- A spacer that keeps a toy car's axle from wandering sideways; the car uses three, or 90,000 a year.
- It sits on a 2 mm steel axle, between a plywood wall and a wheel's hub. Taking the wall's outer face as zero, the hub's end is at 14.75 mm. The hub is 4.6 mm across, and the wall's axle hole 2.2 mm.
- With everything pushed home, 0.4 mm of play must remain here.
- The axle and wheel turn and the wall doesn't. The drive is very weak, so rubbing must cost little.
- A child slips it on by hand, with no setting. It also serves as a stand while a gear is pressed on the axle, and its length then sets the gear's place.
- Indoors, with some salt water about.

The length follows from the gap: 14.75 − 0.4 = 14.35 mm. Because it is moulded in, the child has nothing to set, and the same length gauges the gear.

I choose HDPE, which slides well on both steel and wood and ignores salt water. At 90,000 a year it is injection-moulded.

The end toward the wall is a collar 5 mm across and 3.5 mm long, which spans the 2.2 mm axle hole with a broad face. Beyond it a sloping shoulder leads to a slimmer tail, 4 mm across and tapering to 3.8 mm, which meets the 4.6 mm hub within its diameter. The slim tail saves plastic and keeps the wall near 0.8 mm at its end.

The bore is 2.2 mm at the hub end and opens to 2.45 mm at the wall end. That is half a degree of draft for a long, thin core pin, and the sleeve stays loose on the axle throughout. A 0.3 mm chamfer at the wide end helps it on.

The part in CadQuery (millimetres):

```python
"""Sleeve. A loose spacer between a rail and a wheel; z = 0 faces the rail."""

from math import cos, radians, sin, tan
import cadquery as cq

PLY = 2.5
RAIL_PITCH = 39
LEAD_IN = 0.3  # chamfer at the bore's wide end
AXLE_L = 84
SIDE_PLAY = 0.4  # at each rail, with the wheels pushed home
SLEEVE_D, SLEEVE_COLLAR = 5, 3.5
SLEEVE_TAIL_D, SLEEVE_BORE, SLEEVE_DRAFT = 4, 2.2, 0.5  # a sleeve slips on, and its tail reaches to the wheel's hub
HUB_BORE_L = 6.5
HUB_Z = 0.5
WHEEL_Y = AXLE_L / 2 - HUB_BORE_L - HUB_Z
SLEEVE_Y = RAIL_PITCH / 2 + PLY / 2 + SIDE_PLAY
SLEEVE_L = WHEEL_Y + HUB_Z - SLEEVE_Y

draft = radians(SLEEVE_DRAFT)
lean, shoulder = tan(draft), SLEEVE_COLLAR + (SLEEVE_D - SLEEVE_TAIL_D) / 2
mouth, end = SLEEVE_BORE / 2 + SLEEVE_L * lean, (SLEEVE_BORE / 2, SLEEVE_L)

sleeve = (
    cq.Workplane("XZ")
    .polyline([
        (mouth + LEAD_IN, 0),
        (SLEEVE_D / 2, 0),
        (SLEEVE_D / 2 - SLEEVE_COLLAR * lean, SLEEVE_COLLAR),
        (SLEEVE_TAIL_D / 2, shoulder),
        (SLEEVE_TAIL_D / 2 - (SLEEVE_L - shoulder) * lean, SLEEVE_L),
        end,
        (mouth - LEAD_IN * sin(draft), LEAD_IN * cos(draft)),
    ])
    .close()
    .revolve(360, (0, 0, 0), (0, 1, 0))
)

result = sleeve
```
